A wet station for silicon wafers stands on three long beams. This part is the middle and the rear one. Positions run from the machine's loader end (0 to 5,000 mm); heights are from the floor.

- Fill the length between end panels, from 10 to 4,990. Underside at 60, on cross bars; posts 60 x 60 stand on top at 160. Cross-bearers 100 high butt against its sides.
- Four levelling feet, M16, rise through the cross bars at 160, 1,565, 3,205 and 4,840, to 55 above the underside.
- Two lifting bars of 40 diameter pass across all three beams at 650 and 4,350, height 110.
- In the rear row, cover panels 10 thick are held by M5 x 20 screws at height 110, 120 either side of each panel joint (735, 1,545, 2,355, 3,530, 4,265) and 120 from each machine end.
- The machine weighs 2,700 kg dry when lifted; count a third on each beam.
- 24 a year.

The posts set the width at 60 and the bearers the height at 100, so the beam is a 100 x 60 box section in S235, sawn to 4,980, drilled, tapped, and painted with the welded frame.

Lifting is the hard case. A third of 2,700 kg is 8.8 kN. Spread over the length and held at two points 3,700 apart, it gives 2.7 kN m in the middle, about 75 MPa against a yield of 235, without any help from the posts above.

The wall is 5 thick because the panel screws thread straight into it: M5 gets six turns. At the lifting holes, 4.4 kN on two walls gives 4,400/(40 x 10) = 11 MPa of bearing pressure. These holes are 42, so that a bar of 40 can be pushed through three beams in a row.

The feet are threaded into the cross bars, so the lower wall has only clearance holes of 18.

Both rows get the same beam. The twelve panel threads stay unused in the middle one, which saves a second drilling pattern.

CAD program (build123d, mm):

```python
"""Rear base beam."""

import math
from typing import NamedTuple
from build123d import *

PX = (1, 0, 0)
NX = (-1, 0, 0)
PY = (0, 1, 0)
UP = (0, 0, 1)
CUT = Mode.SUBTRACT
STANDING = (Align.CENTER, Align.CENTER, Align.MIN)
THREAD_PITCH = {3: 0.5, 4: 0.7, 5: 0.8, 6: 1, 8: 1.25, 10: 1.5, 12: 1.75, 16: 2}


class Bolts(NamedTuple):
    """A set of like screws: the way their heads face, and the points under their heads."""
    kind: str
    d: float
    length: float
    out: tuple
    seats: list


def span(middle, size):
    return middle - size / 2, middle + size / 2


def mid(ends):
    return (ends[0] + ends[1]) / 2


LENGTH = 5000
HEIGHT = 1920
SKIRT = 60
SHEET = 10
JOINTS = (735, 1545, 2355, 3530, 4265)  # where the six modules meet
MODULES = list(zip((0, *JOINTS), (*JOINTS, LENGTH)))
POST = 60
BEAM = 100
BOX_WALL = 3
TAPPED_WALL = 5
WHOLE_Y = (SHEET, LENGTH - SHEET)
BASE_Z = (SKIRT, SKIRT + BEAM)
TOP_Z = (HEIGHT - SHEET - POST, HEIGHT - SHEET)
BACK_FEET_Y = (160, 1565, 3205, 4840)
FOOT_M = 16
LIFTING_Y, LIFTING_HOLE = span(LENGTH / 2, 3700), 42  # two lifting bars of 40 pass through all three base beams


def facing(origin, way, across=None):
    """A place whose z points along way, and whose x points along across."""
    return Location(Plane(origin=origin, x_dir=across, z_dir=way))


def back(way):
    return tuple(-v for v in way)


def section_plane(x, y, z, axis):
    """The plane across a box's axis at its low end, with the box's sizes in that plane and along the axis."""
    along, u, v = {"X": (x, y, z), "Y": (y, z, x), "Z": (z, x, y)}[axis]
    origin = [min(ends) if name == axis else mid(ends) for name, ends in zip("XYZ", (x, y, z))]
    way, across = {"X": (PX, PY), "Y": (PY, UP), "Z": (UP, PX)}[axis]
    return Plane(origin, across, way), abs(u[1] - u[0]), abs(v[1] - v[0]), abs(along[1] - along[0])


def box_section(x, y, z, axis, wall=BOX_WALL):
    plane, u, v, length = section_plane(x, y, z, axis)
    with BuildSketch(plane) as outline:
        RectangleRounded(u, v, 2 * wall)
        RectangleRounded(u - 2 * wall, v - 2 * wall, wall, mode=CUT)
    extrude(outline.sketch, amount=length)


def rod(d, length, way=UP, *starts, mode=Mode.ADD):
    with Locations(*[facing(start, way) for start in starts or [(0, 0, 0)]]):
        Cylinder(d / 2, length, align=STANDING, mode=mode)


def bore(d, length, way=UP, *starts):
    rod(d, length, way, *starts, mode=CUT)


def tapped(*sets):
    """Threads at the major diameter, or pilot holes for tapping screws."""
    for bolts in sets:
        bore(2.3 if bolts.kind == "Tapping" else bolts.d, bolts.length + math.ceil(3.5 * THREAD_PITCH.get(bolts.d, 0.5)), back(bolts.out), *bolts.seats)


def shifted(bolts, by):
    return bolts._replace(seats=[tuple(a + b for a, b in zip(seat, by)) for seat in bolts.seats])


def base_beam(y, feet, *screws):
    with BuildPart() as beam:
        wall = TAPPED_WALL if screws else BOX_WALL
        box_section(span(0, POST), y, BASE_Z, "Y", wall)
        bore(FOOT_M + 2, wall, UP, *[(0, at, SKIRT) for at in feet])
        bore(LIFTING_HOLE, POST, PX, *[(-POST / 2, at, mid(BASE_Z)) for at in LIFTING_Y])
        tapped(*screws)
    return beam.part


def rear_screws(length):
    return Bolts("Button", 5, 20, NX, [(-SHEET, y, mid(z)) for y in span(0, length - 240) for z in (BASE_Z, TOP_Z)])


def rear_threads():
    return [shifted(rear_screws(b - a), (-POST / 2, mid((a, b)), 0)) for a, b in MODULES]


result = base_beam(WHOLE_Y, BACK_FEET_Y, *rear_threads())
```
